A robot's track sprocket overhangs the hull wall, and this part carries its shaft; lengths count outward from the wall's outer face. The wall is 8 mm thick, with a 60.4 mm hole and four M6 threads on a 41 mm radius, under a 0.5 mm gasket. Two 25 x 47 x 12 bearings sit on the shaft at -6 to 6 and 43 to 55 mm, and a 25 x 40 x 7 lip seal outside them at 56. A motor flange with a 60 mm bore, lying against the wall's inner face, is to be centred on this part. The sprocket's hub, turning, begins at 71 mm. The track pulls with up to 1.2 kN at 100 mm, in mud and hose water. Yearly need: 200.

The overhung pull loads the outer bearing with 1.2 x 100 / 49 = 2.45 kN, so the housing is a long barrel that carries that bearing well outside the wall. At the flange this bends the barrel, 58 mm outside and 47 inside, with 99 N m, which is only 9 MPa. Aluminium 6061 is enough. It is turned, so that both seats can share one axis, then drilled and anodised with the seats masked.

The bore takes both outer rings from the inner end. A shoulder at 55 mm stops the outer bearing and a circlip groove behind the inner one keeps the shaft in. The rings' load stands still, so a hand-push fit will do. Beyond the shoulder is a 40 mm seat for the seal. The barrel ends at 65 mm, 6 mm short of the hub.

The flange is 98 mm across and 8 thick. A 60 mm spigot reaches 12 mm inward: 8 through the wall and 4 into the motor's flange.

CAD program (build123d, mm):

```python
"""Bearing housing."""

from functools import cache
from math import atan2, cos, degrees, radians, sin
from build123d import *

def polar(start, length, angle):
    return (start[0] + length * cos(radians(angle)), start[1] + length * sin(radians(angle)))


def heading(a, b):
    return degrees(atan2(b[1] - a[1], b[0] - a[0]))


CLEAR = {3: 3.4, 4: 4.5, 5: 5.5, 6: 6.6, 8: 9}  # ISO 273, medium
LEAD = 0.5  # lead-in chamfer
DRIVE_BEARING = (25, 47, 12)
END_PLAY = 0.2
FLANGE_D, FLANGE_T, FLANGE_CIRCLE, BARREL_D, PAPER = 98, 8, 41, 58, 0.5
REGISTER = 60
HOUSING_IN, HOUSING_OUT, INNER_BEARING, OUTER_BEARING, SEAL_AT, SEAL = -12, 65, -6, 43, 56, (25, 40, 7)  # DIN 3760 seal
CIRCLIP_GROOVE = (49.5, 1.85)
CIRCLIP_AT = INNER_BEARING - END_PLAY - CIRCLIP_GROOVE[1]


def turned(*points):
    """Half section of a round piece about z, through (r, z) or (r, z, chamfer)."""
    corners = []
    for before, p, after in zip([points[-1], *points], points, [*points[1:], points[0]]):
        corners += [polar(p, p[2], heading(p, q)) for q in (before, after)] if len(p) == 3 else [p]
    with BuildSketch(Plane.XZ) as section:
        with BuildLine():
            Polyline(*corners, close=True)
        make_face()
    return section.sketch


def circles(plane, points, d):
    with BuildSketch(plane) as shape:
        with Locations(*points):
            Circle(d / 2)
    return shape.sketch


def housing_blank():
    """As bored. The seats are H7: the outer rings, whose load stands still, are pushed in by hand."""
    spigot, bore, shoulder, seal_end = REGISTER / 2 - 0.02, DRIVE_BEARING[1] / 2 + 0.006, OUTER_BEARING + DRIVE_BEARING[2], SEAL_AT + SEAL[2]
    with BuildPart() as housing:
        revolve(turned((bore, HOUSING_IN, LEAD), (spigot, HOUSING_IN, LEAD), (spigot, PAPER), (FLANGE_D / 2, PAPER, LEAD), (FLANGE_D / 2, PAPER + FLANGE_T, 1),
                       (BARREL_D / 2, PAPER + FLANGE_T, 1.5), (BARREL_D / 2, HOUSING_OUT, 2), (17, HOUSING_OUT), (17, seal_end), (SEAL[1] / 2, seal_end),
                       (SEAL[1] / 2, shoulder, LEAD), (bore, shoulder)))
    return housing.part


@cache
def make_bearing_housing():
    blank = housing_blank()
    with BuildPart() as housing:
        add(blank)
        extrude(circles(Plane.XY.offset(CIRCLIP_AT), [(0, 0)], CIRCLIP_GROOVE[0]), CIRCLIP_GROOVE[1], mode=Mode.SUBTRACT)
        with PolarLocations(FLANGE_CIRCLE, 4):
            Hole(CLEAR[6] / 2)
    return housing.part


result = make_bearing_housing()
```
